This housing holds a two-stage spur gear that turns the nut on a spear valve's screw. Measure from the screw's axis and from the end face of the iron neck that carries it. The neck is 144 across, with six M10 threads on a 118 circle and two pressed 10 mm dowels, 59 above and below the axis.

The nut's bearing (90 × 20) sits on the axis, the intermediate shaft's (52 × 15) 140 above. The motor's axis is at 282; its flange (200, spigot 130, four M10 on 165) faces the housing from the neck's side, 35 before the neck's face. Its pinion is 76 across. Wheels 220 and 216 across turn on the lower and middle axes, up to 103 behind the face, in oil. A lid at 115 carries the rear bearings. Closing the valve pulls on the lid with up to 27 kN. Seen from the neck, the motor's 10 mm cable runs down the housing's left side, 55 behind the face, in two clips with M5 screws, 120 above the axis and 25 below it. 40 a year.

The 27 kN run from the lid through the walls to the neck, 4.5 kN for each of its six screws. That bends the floor round them, so I take ductile iron rather than grey. A foam pattern gives the deep pocket without draft or a core.

The walls are 8 and the floor 18, thickened to 27 for the two bearing seats. Inside it is 224 wide, which leaves the 220 wheel 2 on each side. The motor's pad stands 35 forward, and a 90 hole lets the pinion through. The holes for the motor's four bolts are threaded 20 deep and end blind in 53 of iron: drilled right through the floor, the lower two would let splashed oil weep out along their bolts.

Joint face, round dowel holes and both bearing seats are machined in one set-up, so the shafts stay 140 apart and the lid returns to its place. For the neck's dowels one hole is round and the other a slot pointing at it, so their distance may stray.

The level plug is 45 above the screw's axis. The upper wheel reaches down to 32, so both wheels dip.

CAD program (build123d, mm):

```python
"""Gear case."""

from math import atan2, cos, degrees, radians, sin
from build123d import *

DOWEL_D, DOWEL_IN, IRON_DOWEL_HOLE, DOWEL_SLOT_L = 10, 15, 9.98, 12
SNUG = 0.02
GREASE_DRAIN = (12, 1.5)
PLUG_THREAD = (20, 1.5)
NECK_R = 72
NECK_CIRCLE = 118
NECK_TAP_L = 20
CASE_L = 115
CASE_W = 240
CASE_TOP = 366
CASE_BOTTOM = -162
CASE_WALL = 8
LAY_UP, MOTOR_UP, MOTOR_PAD_L = 140, 282, 35
NUT_BEARING = (50, 90, 20)
LAY_BEARING = (25, 52, 15)
BOSS_IN = 27
OIL_LEVEL, OIL_PLUG_ZS = 45, (35, 92)  # both wheels dip
LID_SCREWS = [(s * x, y) for x, y in ((62, -130), (107, 70), (107, 240), (55, 352)) for s in (-1, 1)]
LID_DOWELS, LID_JACKS = [(34, CASE_BOTTOM + 20), (0, CASE_TOP - 14)], [(-34, CASE_BOTTOM + 20), (28, CASE_TOP - 14)]
LID_TAP_L = 18
FILLER = (-28, 45)
CASE_FLOOR, CASE_BOSS_D, NUT_WAY_D, LAY_RELIEF, PINION_WAY_D, MOTOR_RECESS, NECK_SINK = 18, 22, 76, (44, 2), 90, 6, 12
MOTOR_FLANGE_D = 200
MOTOR_SPIGOT_D = 130
MOTOR_CIRCLE = 165
MOTOR_CABLE = 10
CLIP_REACH = 7
CLIP_TAP_L = 14
CASE_CLIP_YS = (120, -25)
CASE_CLIP_Z = 55
CASE_CLIP_PAD = (36, 10)
CLEARANCE, COUNTERBORE = {4: 4.3, 5: 5.5, 6: 6.6, 8: 9, 10: 11, 12: 13.5, 16: 17.5, 20: 22}, {8: 15, 10: 18, 16: 26}  # ISO 273 medium (fine for M4), DIN 974
UP_FROM = (Align.CENTER, Align.CENTER, Align.MIN)


def polar(r, angle):
    return r * cos(radians(angle)), r * sin(radians(angle))


def circle_of(d, count, start=None):
    """Places on a bolt circle, astride the centre lines unless a start angle is given."""
    return [polar(d / 2, (180 / count if start is None else start) + k * 360 / count) for k in range(count)]


def outline(points, plane=Plane.XY):
    """A closed sketch through points; a third number rounds that corner, or chamfers it if it is negative."""
    with BuildSketch(plane) as sketch:
        Polygon(*[p[:2] for p in points], align=None)
        for x, y, size in (p for p in points if any(p[2:])):
            (fillet if size > 0 else chamfer)(sketch.vertices().sort_by_distance((x, y, 0))[0], abs(size))
    return sketch.sketch


def turned(*points, mode=Mode.ADD):
    """Revolves a half section of (radius, z) points about Z."""
    revolve(outline(points, Plane.XZ), Axis.Z, mode=mode)


def rounds(places, d, start, end, plane=Plane.XY, mode=Mode.ADD):
    """Cylinders at places on a plane, from start to end along its normal."""
    with Locations(*[plane.location * Pos(x, y, min(start, end)) for x, y in places]):
        Cylinder(d / 2, abs(end - start), align=UP_FROM, mode=mode)


def holes(places, d, start, end, plane=Plane.XY):
    rounds(places, d, start, end, plane, Mode.SUBTRACT)


def seat(places, d, mouth, floor, lead=1, corner=0):
    """Bores along Z from their mouth to their floor, with a lead-in."""
    inward = lead if floor > mouth else -lead
    with BuildPart(mode=Mode.PRIVATE) as bore:
        turned((0, mouth), (d / 2 + lead, mouth), (d / 2, mouth + inward), (d / 2, floor, corner), (0, floor))
    with Locations(*places):
        add(bore.part, mode=Mode.SUBTRACT)


def dowel_slot(dowels):
    """Takes the second of two dowels, and points at the first: their distance may stray, but the piece can't turn."""
    span = Vector(dowels[1]) - Vector(dowels[0])
    with BuildSketch() as sketch:
        with Locations(dowels[1]):
            SlotOverall(DOWEL_SLOT_L, DOWEL_D + SNUG, rotation=degrees(atan2(span.Y, span.X)))
    return sketch.sketch


CENTRE = [(0, 0)]
FROM_ABOVE = Plane.ZX  # places are (z, x), depths run along Y


def clip_screws(clips, d):
    return [clip * Pos(d / 2 + CLIP_REACH, 0) for clip in clips]


CASE_CLIPS = [Plane((CASE_W / 2 + CASE_CLIP_PAD[1], y, CASE_CLIP_Z), x_dir=(0, 0, 1), z_dir=(1, 0, 0)).location for y in CASE_CLIP_YS]
NECK_HOLES, NECK_DOWELS = circle_of(NECK_CIRCLE, 6, 0), circle_of(NECK_CIRCLE, 2)


def case_outline(inset=0, z=0):
    half, top, bottom = CASE_W / 2 - inset, CASE_TOP - inset, CASE_BOTTOM + inset
    return outline([(-half, bottom, half - 2), (half, bottom, half - 2), (half, top, 62 - inset), (-half, top, 62 - inset)], Plane.XY.offset(z))


LAY, MOTOR = [(0, LAY_UP)], [(0, MOTOR_UP)]
MOTOR_BOLTS = [(x, y + MOTOR_UP) for x, y in circle_of(MOTOR_CIRCLE, 4)]
OIL_PLUGS = [Plane((0, CASE_BOTTOM, OIL_PLUG_ZS[0]), z_dir=(0, 1, 0)), Plane((CASE_W / 2, OIL_LEVEL, OIL_PLUG_ZS[1]), z_dir=(-1, 0, 0))]  # drain and level


def gear_case_casting():
    with BuildPart() as room:
        with BuildSketch(Plane.XY.offset(CASE_FLOOR)) as plan:
            add(case_outline(CASE_WALL))
            with Locations(LID_SCREWS + LID_DOWELS + LID_JACKS):
                Circle(CASE_BOSS_D / 2, mode=Mode.SUBTRACT)
            offset(amount=-5)
            offset(amount=5)  # blends the bosses into the wall
        extrude(amount=CASE_L)
        fillet(room.edges().group_by(Axis.Z)[0], 4)
    with BuildPart() as case:
        extrude(case_outline(), CASE_L)
        fillet(case.edges().group_by(Axis.Z)[0], 6)
        add(room.part, mode=Mode.SUBTRACT)
        rounds(MOTOR, MOTOR_FLANGE_D - 6, -MOTOR_PAD_L, 10)
        rounds(CENTRE, 2 * NECK_R, 0, BOSS_IN)
        rounds(LAY, 76, 0, BOSS_IN)
        for clip in CASE_CLIPS:  # pads, so that the screws of the cable clips don't reach the oil
            rounds(CENTRE, CASE_CLIP_PAD[0], -CASE_CLIP_PAD[1] - 1, 0, Plane(clip))
        holes(CENTRE, NUT_WAY_D, 0, BOSS_IN)
        holes(MOTOR, PINION_WAY_D, -MOTOR_PAD_L, CASE_FLOOR)
    return case.part


with BuildPart() as case:
    add(gear_case_casting())
    seat(CENTRE, NUT_BEARING[1] + SNUG, BOSS_IN, BOSS_IN - NUT_BEARING[2])
    seat(LAY, LAY_BEARING[1] + SNUG, BOSS_IN, BOSS_IN - LAY_BEARING[2])
    holes(LAY, LAY_RELIEF[0], BOSS_IN - LAY_BEARING[2] - LAY_RELIEF[1], BOSS_IN)
    holes(MOTOR, MOTOR_SPIGOT_D, -MOTOR_PAD_L, MOTOR_RECESS - MOTOR_PAD_L)  # IEC 90 B5
    holes(MOTOR_BOLTS, 10, -MOTOR_PAD_L, NECK_TAP_L - MOTOR_PAD_L)  # blind, so that no oil weeps out along the bolts
    holes(NECK_HOLES, CLEARANCE[10], 0, BOSS_IN)
    holes(NECK_HOLES, COUNTERBORE[10], BOSS_IN - NECK_SINK, BOSS_IN)
    holes(NECK_DOWELS[:1], DOWEL_D, 0, BOSS_IN)
    extrude(dowel_slot(NECK_DOWELS), DOWEL_IN, mode=Mode.SUBTRACT)
    for screw in clip_screws(CASE_CLIPS, MOTOR_CABLE):
        holes(CENTRE, 5, -CLIP_TAP_L, 0, Plane(screw))
    holes(LID_SCREWS, 8, CASE_L - LID_TAP_L, CASE_L)
    holes(LID_DOWELS, IRON_DOWEL_HOLE, CASE_L - DOWEL_IN, CASE_L)
    holes([FILLER[::-1]], PLUG_THREAD[0], CASE_TOP - CASE_WALL - 1, CASE_TOP, FROM_ABOVE)
    for plug in OIL_PLUGS:
        holes(CENTRE, GREASE_DRAIN[0], 0, CASE_WALL + 1, plug)

result = case.part
```
